- Outer side wall of a monitor module on a lift; it also supports the outer ends of two pivot pins and lets a crane pick up the module.
- Measure from the lower pin's axis. Pins are 50 mm; the upper one is 400 mm higher. Each has a 110 mm cap on the wall's outer face.
- Front plate: 9.5 mm thick, front face 160 mm ahead, from 160 mm below to 720 mm above.
- Rear closing plate: rear face 195 mm behind, from 160 mm below to 400 mm above.
- Lamp visor: a 4.8 mm plate lying on the front plate's top edge, welded to the wall's inner face from 160 to 50 mm ahead.
- A round cover, 180 mm across, closes an opening 660 mm above, with four M8 screws on a 145 mm circle.
- Crane load: half of 700 kg, from above the front plate's top.
- Outdoors, near fire.
- Quantity: 60 a year.

The wall has to tie front plate, rear plate and both pins together, so I cut it as one 12.7 mm plate of S355. It is 360 mm deep: flush with the front plate's face, and 5 mm past the rear plate, which leaves a ledge for the weld.

Crane lifting needs a point above the module. Instead of a bolted eye, the plate rises into a rounded hump, 848 mm above the lower pin, with a 34 mm hole for a shackle. Above the hole 38 mm of steel remain. Half of 700 kg is 3.4 kN, so shear there is only 3400 / (2 × 38 × 12.7) = 3.5 MPa.

The opening under the cover is 100 mm, well inside its screw circle, and the four screw holes are tapped M8. Everything is laser-cut in the flat, the pin holes to 46 mm only; they are bored to 50 mm in line with the other pivot plates once the module is welded.

CAD program (FreeCAD, mm):

```python
"""Column. x runs to the rear and y up; the lower pin's axis is at (135, 920). The pin holes are drawn as bored."""

import FreeCAD as App
import Part
from FreeCAD import Vector
from math import cos, radians, sin, tan

T13 = 12.7
ARM_GAP = 400
LOW_FRONT = (135, 920)
TOP_FRONT = (LOW_FRONT[0], LOW_FRONT[1] + ARM_GAP)
PIN_D = 50
MODULE_Y = -25
MODULE_Z = 760
MODULE_TOP = 1640
COLUMN_REAR = 335
COLUMN_TOP = 1768
TRUNNION_AT, TRUNNION_D = (LOW_FRONT[0], 1580), 180


def polar(r, angle):
    return r * cos(radians(angle)), r * sin(radians(angle))


def circle_of(pcd, count, start=0):
    return [polar(pcd / 2, start + 360 * k / count) for k in range(count)]


def outline(points):
    """A face through (x, y) or (x, y, corner radius)."""
    spots, runs = [Vector(p[0], p[1], 0) for p in points], []
    for k, p in enumerate(points):
        at, radius = spots[k], p[2] if len(p) > 2 else 0
        if not radius:
            runs.append([at])
            continue
        back = (spots[k - 1] - at).normalize()
        on = (spots[(k + 1) % len(spots)] - at).normalize()
        half = back.getAngle(on) / 2
        middle = (back + on).normalize()
        runs.append([at + back * (radius / tan(half)), at + middle * (radius / sin(half) - radius), at + on * (radius / tan(half))])
    edges = []
    for run, after in zip(runs, runs[1:] + runs[:1]):
        if len(run) == 3:
            edges.append(Part.Arc(*run).toShape())
        edges.append(Part.LineSegment(run[-1], after[0]).toShape())
    return Part.Face(Part.Wire(edges))


def holes(d, *points):
    return [Part.makeCylinder(d / 2, T13 + 2, Vector(u, v, -1)) for u, v in points]


def trunnion_screws():
    return circle_of(TRUNNION_D - 35, 4, 45)


y = LOW_FRONT[0]
column = outline([
    (MODULE_Y, MODULE_Z),
    (COLUMN_REAR, MODULE_Z),
    (COLUMN_REAR, MODULE_TOP, 80),
    (y + 125, MODULE_TOP + 45, 60),
    (y + 85, COLUMN_TOP, 80),
    (y - 65, COLUMN_TOP, 80),
    (y - 105, MODULE_TOP + 45, 60),
    (MODULE_Y, MODULE_TOP + 5, 10),
]).extrude(Vector(0, 0, T13))

cutters = holes(PIN_D, LOW_FRONT, TOP_FRONT)
cutters += holes(100, TRUNNION_AT)
cutters += holes(8, *[(TRUNNION_AT[0] + u, TRUNNION_AT[1] + v) for u, v in trunnion_screws()])
cutters += holes(34, (y + 10, COLUMN_TOP - 55))  # lifting eye
column = column.cut(cutters)

result = column
Part.show(result)
```
